This bracket hangs a wheel drive under the end of a rover's suspension beam. Seen from outside the rover, the beam runs off to the left. We need 40 a year of this hand.

Datum: the wheel's axis, at the inboard face of the motor housing's flange. The flange is 58 across with six M4 threads on a 50 circle; the housing's 38 mm barrel continues inboard. Three of the threads also hold a cap from inboard.

The beam's flat underside is 78 above the axis. It spans 14 to 54 outboard and ends 2.5 to the left of the axis. Two slots for M5 nuts run along it, 24 and 44 outboard. Between them, 9 and 45 from the axis, are 3.2 mm holes for locating.

The tyre, 128 in diameter, starts 4 outboard, with its middle at 39. It brings 87 N upward and 43 N sideways at the ground. Dust everywhere.

The tyre starts only 4 mm outboard of the flange's inboard face and leaves 14 mm under the beam, so the bracket is an L of sheet: a plate inboard of the tyre and a shelf over it.

The bend carries the most. The upward force gives 87 × 40.5 = 3.5 N·m, the sideways one 43 × 136 = 5.9 N·m. Over a width of 48 and a thickness of 3 that is 9,400 / 72 = 130 MPa. Stainless steel 304 bears it, and needs no paint; aluminium of this thickness would bend nearly three times as far and let the wheel lean.

The shelf's centre stands 27 to the left of the axis, so it does not stick out past the beam's end. Its two M5 screws are staggered, one in each slot. Nuts in slots can slide, so two 3 mm spring pins, 36 apart, fix the wheelbase and the wheel's direction. The plate's 38.3 hole passes the barrel.

The part in CadQuery (millimetres):

```python
"""Mirrored motor bracket.
The origin lies on the wheel's axis, 53 outboard of the flange's inboard face, which is at z = -53.
Seen from outside the rover, x points right and y up; z points outboard."""

import math
import cadquery as cq

SIDES = (1, -1)  # left, right
CLEAR = {3: 3.4, 4: 4.5, 5: 5.5, 6: 6.2}
TYRE_D = 128
AXLE_Z = TYRE_D / 2
PIVOT_Z = 152
MOTOR_Y = 193
HOUSING_D = 38
FLANGE_Z = -53
FLANGE_PCD = 50
BRACKET_T, BRACKET_R, BRACKET_W, BRACKET_SHIFT, BRACKET_EYE, BRACKET_STAGGER = 3, 3, 48, 27, 32, 12
BRACKET_PIN, BRACKET_PIN_SPAN = (3, 10), 36  # spring pins set the wheelbase and the toe
PROFILE = 20
BEAM_Y = 174


def sin(angle):
    return math.sin(math.radians(angle))


def cos(angle):
    return math.cos(math.radians(angle))


def ring(diameter, count, start=0):
    return [(diameter / 2 * cos(start + 360 * k / count), diameter / 2 * sin(start + 360 * k / count)) for k in range(count)]


def level(z):
    return cq.Workplane("XY", origin=(0, 0, z))


def flank(y):
    """The plane of (x, z) at that y; it looks toward -y."""
    return cq.Workplane("XZ", origin=(0, y, 0))


def holes(plane, points, diameter, depth):
    """Cutters for flat-bottomed holes that go down from a plane."""
    return plane.pushPoints(points).circle(diameter / 2).extrude(-depth)


BRACKET_TOP = PIVOT_Z - PROFILE / 2 - AXLE_Z
BRACKET_HOLES = [(BRACKET_SHIFT + k * BRACKET_STAGGER, BEAM_Y + k * PROFILE / 2 - MOTOR_Y) for k in SIDES]
BRACKET_PINS = [(BRACKET_SHIFT + k * BRACKET_PIN_SPAN / 2, BEAM_Y - MOTOR_Y) for k in SIDES]
hand = -1

knee = BRACKET_TOP - BRACKET_T - BRACKET_R
near, far = BRACKET_SHIFT - BRACKET_W / 2, BRACKET_SHIFT + BRACKET_W / 2
arm = (
    level(FLANGE_Z)
    .polyline([
        (BRACKET_EYE * cos(-20), BRACKET_EYE * sin(-20)), (far, knee - 12), (far, knee), (near, knee), (near, knee - 12),
        (BRACKET_EYE * cos(145), BRACKET_EYE * sin(145)),
    ])
    .close()
    .extrude(-BRACKET_T)
)
flange = level(FLANGE_Z).circle(BRACKET_EYE).extrude(-BRACKET_T).union(arm)

# the bend and the shelf, drawn in (y, z)
bend_z = FLANGE_Z + BRACKET_R
outer = BRACKET_R + BRACKET_T
reach = BEAM_Y + PROFILE - 1 - MOTOR_Y - FLANGE_Z - BRACKET_R
shelf = (
    cq.Workplane("YZ", origin=(near, 0, 0))
    .moveTo(knee, bend_z - outer)
    .threePointArc((knee + outer * sin(45), bend_z - outer * cos(45)), (knee + outer, bend_z))
    .lineTo(knee + outer, bend_z + reach)
    .lineTo(knee + BRACKET_R, bend_z + reach)
    .lineTo(knee + BRACKET_R, bend_z)
    .threePointArc((knee + BRACKET_R * sin(45), bend_z - BRACKET_R * cos(45)), (knee, FLANGE_Z))
    .close()
    .extrude(BRACKET_W)
    .edges("|Y and >Z")
    .fillet(4)
)

bracket = (
    flange.union(shelf)
    .cut(holes(level(FLANGE_Z), [(0, 0)], HOUSING_D + 0.3, BRACKET_T))
    .cut(holes(level(FLANGE_Z), ring(FLANGE_PCD, 6, 30), CLEAR[4], BRACKET_T))
    .cut(holes(flank(BRACKET_TOP - BRACKET_T), BRACKET_HOLES, CLEAR[5], BRACKET_T))
    .cut(holes(flank(BRACKET_TOP - BRACKET_T), BRACKET_PINS, BRACKET_PIN[0], BRACKET_T))
)
if hand < 0:
    bracket = bracket.mirror("YZ")

result = bracket
```
